A robot's tool spindle runs in two angular contact bearings, 15 × 28 × 7 mm, matched for light preload. I need the piece that keeps their outer rings apart.

Take z up from the shoulder at the bottom of the 28 mm housing bore. The lower bearing fills z = 0 to 7 and the upper one z = 21 to 28. A plate on top clamps the outer rings with up to 4 kN in all. Between the inner rings sits a separate sleeve, 19 mm outside, which turns with the spindle at up to 70 rpm.

The preload depends on this piece and that sleeve being the same length, to a few micrometres. The bearings are sealed and the spindle is dry inside. Build rate is 200 a year.

What matters is length, and above all length equal to the inner sleeve's. A plain ring can be turned from tube and then ground on its ends together with its sleeve, so both come out alike even if the pair is slightly off nominal. I leave 0.1 mm on the turned ring for this. The finished length is 14 mm.

The outside is 27.8 mm, 0.1 mm clear of the housing all round. The ring then slides in freely, and only its end faces locate it. The 24 mm bore stays 2.5 mm clear of the turning sleeve.

That leaves a wall of 1.9 mm and an end face of 155 mm². Under 4 kN it sees 26 MPa, which stainless steel 303 carries easily. This grade also turns well and needs no coating, which would spoil the ground faces.

CAD program (CadQuery, mm):

```python
"""R outer spacer. Here z = 0 is the ring's lower end, 7 mm above the shoulder of the housing bore."""

import cadquery as cq

RINGS = {"outer": (24, 27.8, 14)}


def spacer_ring(bore, outside, length, stock=0):
    return cq.Workplane("XY").circle(outside / 2).circle(bore / 2).extrude(length + stock)


stock = 0

result = spacer_ring(*RINGS["outer"], stock)
```
